Behind the scanner of a round robot, the floor of the all-round laser slot must be closed against dust and prying fingers. The cover lies inside a lip of 179.8 mm radius, surrounds a fixed sleeve of 222 mm diameter centred 45 mm behind the body's axis, and meets a removable front piece at the scanner, which is 76 mm in diameter and sits 115 mm ahead of the axis. Six spacers with M3 threads carry it at (±125, -103), (±150, 25) and (±115, 120) mm, the front being -y. It is fitted from above before the next deck and then stays for good; 300 a year.

This is a flat ring with a bite out of its front, so I have it routed from 3 mm ABS sheet. A laser would melt the edges, and ABS gives off poisonous fumes under it, hydrogen cyanide among them. No bending or tooling is needed.

Its outer radius is 179 mm, just inside the lip. The hole for the sleeve is 223 mm, half a millimetre clear all round, so the cover drops over it from above and also steadies it.

At the front it ends 0.5 mm behind the scanner's centre line, with half of a 78 mm hole round the housing. Between that hole and the sleeve only 9.5 mm of sheet remains. This bridge is the weak place while the part is handled, but once fitted it carries nothing, and the front pair of spacers supports the sheet on both sides of it. Behind the sleeve the ring is 22.5 mm wide.

The part in build123d (millimetres):

```python
"""Rear deck cover."""

from build123d import *

SEAM = 0.5  # each cover stops this short of its seam
CLEAR = {3: 3.4, 4: 4.5, 5: 5.5, 6: 6.6}
NECK_Y = 45
NECK_R = 109
NECK_T = 2
COVER_R, COVER_T = 179, 3
REAR_COVER_POSTS = [(side * x, y) for x, y in ((125, -103), (150, 25), (115, 120)) for side in (-1, 1)]
SCANNER_Y = -115
SCANNER_D = 76


def drill(d, points):
    """Round holes in the sketch in hand."""
    with Locations(*points):
        Circle(d / 2, mode=Mode.SUBTRACT)


def cover_half(side):
    """The floor of the laser slot parts at the scanner: the front piece (-1) slides out on its posts and frees it, the rear piece (1) stays."""
    with BuildSketch() as sketch:
        Circle(COVER_R)
        drill(SCANNER_D + 2, [(0, SCANNER_Y)])
        with Locations((0, SCANNER_Y + side * (SEAM + COVER_R))):
            Rectangle(3 * COVER_R, 2 * COVER_R, mode=Mode.INTERSECT)
    return sketch.sketch


with BuildPart() as part:
    with BuildSketch():
        add(cover_half(1))
        drill(2 * (NECK_R + NECK_T) + 1, [(0, NECK_Y)])
        drill(CLEAR[3], REAR_COVER_POSTS)
    extrude(amount=COVER_T)

result = part.part
```
